A column runs up and down through a saddle on two 6 mm shafts at its edges. Oiled felts at the saddle's four corners wipe the shafts, and each needs a cover that holds it down. Datum: the saddle's back face and the column's centreline.
- Saddle end: 23 mm deep from the back, but 27 mm on the side that carries the switches; 67 mm to each side. M3 threads lie 5 mm from the back, at 39 and 61 mm.
- Felt: 3 mm thick, with 3 mm spacers round the screws.
- Column: its edge passes at 32.5 mm, at 1.1 m/s. The shaft's centre is 17.5 mm from the back and 31 mm out.
- Felt, cover and screw heads must stay under 8 mm, where the column's buffers end.
- One shape for all four corners; 800 a year.

All this cover does is press a felt flat and stay off a moving column, so a flat blank is enough: 1.5 mm DC01 sheet, cut by laser. Over the 3 mm felt, and with a low button head of 1.65 mm, the stack is 6.2 mm high and stays under the 8 mm limit.

The blank is 23 x 33.8 mm and covers the saddle's corner from its outer edge to 33.2 mm, which leaves 0.7 mm to the column. On the 27 mm side the last 4 mm of the saddle's depth stay bare, well clear of the shaft. The shaft stands out past that line, so the inner edge has a round notch of 4 mm radius about the shaft's centre, 1 mm clear all round. Only the felt touches the shaft.

Two 3.4 mm holes take the M3 screws. With no bend and no countersink the piece has no right or wrong side, and turned over it fits the opposite corner. It is tumbled, because hands come near, and blackened.

CAD program (CadQuery, mm):

```python
"""Wiper cap."""

import cadquery as cq

CLEAR = {3: 3.4, 4: 4.5, 5: 5.5, 6: 6.6}
Z_GUIDE = dict(shaft=6, width=11, lift=2, plate=10)
CARRIAGE = 200
WIPER_T = 1.5
Z_BOX_W = 62
Z_PULLEY_X = (CARRIAGE - Z_BOX_W) / 2
Z_BOX_SEAT = Z_BOX_W / 2 + 1  # from the Z pulley's axis to the saddle's back
SADDLE_X = Z_PULLEY_X + Z_BOX_SEAT
SADDLE_T = 23
SADDLE_W = 134
CAP_FROM, CAP_SCREWS_Y = 33.2, (39, 61)  # wiper caps
COLUMN_X = 125
Z_SHAFT_X = SADDLE_X + Z_GUIDE["plate"] + Z_GUIDE["lift"] + Z_GUIDE["width"] / 2 - COLUMN_X
Z_SHAFT_Y = 31

thickness = WIPER_T
gap = 1
screw_hole = CLEAR[3]

leaf = (
    cq.Workplane("XY", origin=(0, CAP_FROM, 0))
    .box(SADDLE_T, SADDLE_W / 2 - CAP_FROM, thickness, centered=(False, False, True))
    .faces(">Z")
    .workplane(origin=(0, 0, 0))
    .pushPoints([(COLUMN_X + Z_SHAFT_X - SADDLE_X, Z_SHAFT_Y)])
    .hole(Z_GUIDE["shaft"] + 2 * gap)
    .pushPoints([(Z_GUIDE["plate"] / 2, y) for y in CAP_SCREWS_Y])
    .hole(screw_hole)
)

result = leaf
```
